- One of two side arms of a bogie that lets a pair of track rollers follow the ground.
- Datum: the bogie's pivot axis.
- Pivot: a fixed bronze bush, 23.92 mm outside, with 6.7 mm of length for the arm. The arm turns on it by ±10°.
- Rollers: M16 bolts 81 mm ahead and 81 mm behind, both 19.5 mm below the pivot. They clamp the arm against the rollers' sleeves.
- The track's inner face runs 44 mm below the roller bolts.
- Load: 1.1 kN at the pivot, bumps included, shared by both rollers.
- Runs in mud, without regular greasing.
- Quantity: 1,200 a year.

Three holes in a plane call for a flat plate: 6 mm mild steel, laser-cut, which leaves 0.7 mm of play on the bush's length.

The outline is a shallow V, 34 mm wide round the pivot and tapering to 28 mm round the roller bolts. Each roller puts 550 N on an 81 mm arm, or 45 N·m. Beside the bore 10 mm of the 34 mm height is left, with a section modulus of 750 mm³, so the stress is about 60 MPa.

The pivot hole is the only one that turns. It is cut small and reamed to 24 mm, which gives 0.08 mm of play on the bronze. The roller holes are clamped, so they stay as cut at 16.5 mm. The arm is tumbled and zinc plated, because paint would wear off at the pivot and settle under the clamped bolts.

The part in FreeCAD (millimetres):

```python
"""Rocker."""

import FreeCAD as App
import Part
from FreeCAD import Vector
from math import acos, asin, atan2, cos, degrees, dist, radians, sin

HEAVY = 6
CLEAR = {4: 4.5, 5: 5.5, 6: 6.6, 8: 9, 10: 11, 12: 13, 16: 16.5}  # clearance holes
TRACK_BODY = 11
TREAD_H = 12
ROLLER_R = 44
IDLER_R = 65
PIVOT = (240, TREAD_H + TRACK_BODY + ROLLER_R)
IDLER_U = -566
BOGIE_UV = (-310, 8)
TILT = degrees(asin((IDLER_R - ROLLER_R) / -IDLER_U))
BOGIE_HALF = 81
ROCKER_BORE = 24


def polar(r, angle, about=(0, 0)):
    return about[0] + r * cos(radians(angle)), about[1] + r * sin(radians(angle))


def heading(a, b):
    return degrees(atan2(b[1] - a[1], b[0] - a[0]))


def on_beam(u, v):
    return polar(v, 90 - TILT, polar(u, -TILT, PIVOT))


SIDES = (-1, 1)
BOGIE = on_beam(*BOGIE_UV)
ROLLERS = [(BOGIE[0] + k * BOGIE_HALF, PIVOT[1]) for k in SIDES]


def tangents(wheels):
    """For a band that runs anticlockwise round wheels (centre, radius; negative on its back): the angle of its outward normal on each straight."""
    return [heading(a, b) - degrees(acos((ra - rb) / dist(a, b))) for (a, ra), (b, rb) in zip(wheels, wheels[1:] + wheels[:1])]


def band(wheels, grow=0):
    """That band's line, moved outward by grow."""
    angles, edges = tangents(wheels), []
    for k, (centre, r) in enumerate(wheels):
        wrap = (angles[k] - angles[k - 1]) % 360 - 360 * (r < 0)
        edges.append(Part.Arc(*[Vector(*polar(r + grow, angles[k - 1] + wrap * f, centre)) for f in (0, 0.5, 1)]).toShape())
        following, r_next = wheels[(k + 1) % len(wheels)]
        edges.append(Part.LineSegment(Vector(*polar(r + grow, angles[k], centre)), Vector(*polar(r_next + grow, angles[k], following))).toShape())
    return edges


ROCKER_ENDS = [(x - BOGIE[0], z - BOGIE[1]) for x, z in ROLLERS]

arms = [Part.Face(Part.Wire(band([((0, 0), 17), (end, 14)]))).extrude(Vector(0, 0, HEAVY)) for end in ROCKER_ENDS]
rocker = arms[0].fuse(arms[1]).removeSplitter()
rocker = rocker.cut(Part.makeCylinder(ROCKER_BORE / 2, HEAVY))
for end in ROCKER_ENDS:
    rocker = rocker.cut(Part.makeCylinder(CLEAR[16] / 2, HEAVY, Vector(*end)))

result = rocker.removeSplitter()
Part.show(result)
```
